In a two-finger gripper, a crosshead slides along the tool axis and swings each finger out or in. This part turns that slide into the swing.

1. It turns on a fixed 3 mm pin. The finger hangs on another 3 mm pin, 45 mm away.
2. The line between those pins swings from 6° inward to 43° outward of the tool axis.
3. The crosshead's 3 mm pin moves parallel to the tool axis, 12 mm from the fixed pin on the side toward the middle. It travels 10.9 mm and pushes with 150 N.
4. It runs in slots 8.3 mm wide. Their floors are 6 mm from the finger's pin and 6.5 mm from the crosshead's.
5. Play shows at the fingertip, so it must be small.
6. 80 a year, indoors and out.

A straight slide driving a swing needs a bell crank with a slot, since the pin's distance from the pivot changes from 12 to 13.2 mm. The short arm therefore ends in an open fork, 3.06 mm wide.

The swing is 49° in all. The fork is set 108.5° from the long arm, which puts it square to the slide at mid-swing. The slot then tilts by the same 24.5° at either end, the least possible.

Each prong is 2.3 mm thick. At the end of travel the pin pushes with 165 N, 3.2 mm from the slot's floor, which makes about 77 MPa. That suits 7075-T6, and steel would only add weight at the wrist.

The body is 8 mm thick and runs in the slots with 0.3 mm of play. The arm's rounded ends have a 4 mm radius, inside the 6 mm to the slot's floor. It is milled on a carrier, and both pin holes are reamed to 3.05 mm to keep play small.

The model, in build123d:

```python
"""Finger crank. Bell crank about its pivot, with its long arm along y; the crosshead's pin runs in the fork."""

from build123d import *

FINGER_LINK = 45
LINK_T = 8
LINK_W = 8
PIN_D = 3
FINGER_OPEN, FINGER_SHUT, CRANK_ARM = 43, -6, 12
HALF_SWING = (FINGER_OPEN - FINGER_SHUT) / 2
DOWN = (Align.CENTER, Align.CENTER, Align.MAX)


def drilled(places, d, depth, lead=0.0):
    """Holes along -z of each place; on a curved face they begin by lead outside it."""
    with Locations(*[at * Pos(0, 0, lead) for at in places]):
        Cylinder(d / 2, depth + lead, align=DOWN, mode=Mode.SUBTRACT)


fork = Rot(0, 0, 180 + FINGER_OPEN - HALF_SWING)
with BuildPart() as crank:
    with BuildSketch() as outline:
        SlotCenterPoint((0, FINGER_LINK / 2), (0, 0), LINK_W)
        with Locations(fork * Pos(7.5, 0)):
            Rectangle(15, LINK_W - 0.4)
        fillet(outline.vertices().sort_by_distance(fork * Pos(4, -4) * Vertex(0, 0, 0))[0], 2.5)
        with Locations(fork * Pos(CRANK_ARM + 4 - PIN_D / 2, 0)):
            SlotOverall(9, PIN_D + 0.06, mode=Mode.SUBTRACT)
    extrude(amount=LINK_T)
    drilled([Pos(0, y, LINK_T) for y in (0, FINGER_LINK)], PIN_D + 0.05, LINK_T)

result = crank.part
```
